Each leg of a stainless trolley is a thin square tube, 22.6 mm inside with 1.1 mm inner corner radii and a 1.4 mm wall. The castor can't screw into that, so design what goes in the foot.

Heights from the tube's lower end. The castor has an M12 stem, 20 mm long, and its collar bears on the foot. An M6 screw passes sideways through the leg at 42 mm and clamps an outer frame to it; the tube must not cave in there. The tube's top is welded shut, and hot gas has to get out somewhere.

The laden trolley weighs 55 kg and may stand on two castors for a moment, so 270 N each. It is rolled by hand over sills and wiped with alcohol. Four legs on each of 200 trolleys: 800 a year.

A solid piece fills the tube, so I saw 22.2 mm square stainless bar into 50 mm lengths. It slides in with 0.2 mm a side, its 1 mm corners clear the tube's radii, and the same grade as the leg welds without trouble.

The castor's thread is M12, 23 mm deep for the 20 mm stem. Its 10.3 mm core hole goes right through the plug, so weld gas can escape from the leg until the castor is fitted.

The length comes from the sideways screw. A plug that ended below 42 mm would leave the 1.4 mm walls to take the clamping alone. At 50 mm there are 4.7 mm of metal above the 6.6 mm hole, and 15.7 mm between it and the thread. That hole is drilled through leg and plug together after welding, so the two cannot miss each other.

The model, in FreeCAD:

```python
"""Post plug."""

import FreeCAD as App
import Part
from FreeCAD import Vector

CLEAR = {3: 3.4, 4: 4.5, 5: 5.5, 6: 6.6, 8: 9}
POST_Z = 330
BOLT_Z = 372
PLUG, PLUG_L, STEM, STEM_CORE, STEM_TAP = 22.225, 50, 12, 10.3, 23  # takes the castor's stem and the sideways M6 screw

plug = Part.makeBox(PLUG, PLUG, PLUG_L, Vector(-PLUG / 2, -PLUG / 2, 0))
plug = plug.makeFillet(1, [e for e in plug.Edges if e.BoundBox.ZLength > PLUG_L / 2])
plug = plug.cut(Part.makeCylinder(STEM_CORE / 2, PLUG_L + 2, Vector(0, 0, -1)))
plug = plug.cut(Part.makeCylinder(STEM / 2, STEM_TAP))
plug = plug.cut(Part.makeCylinder(CLEAR[6] / 2, 2 * PLUG, Vector(-PLUG, 0, BOLT_Z - POST_Z), Vector(1, 0, 0)))

result = plug
Part.show(result)
```
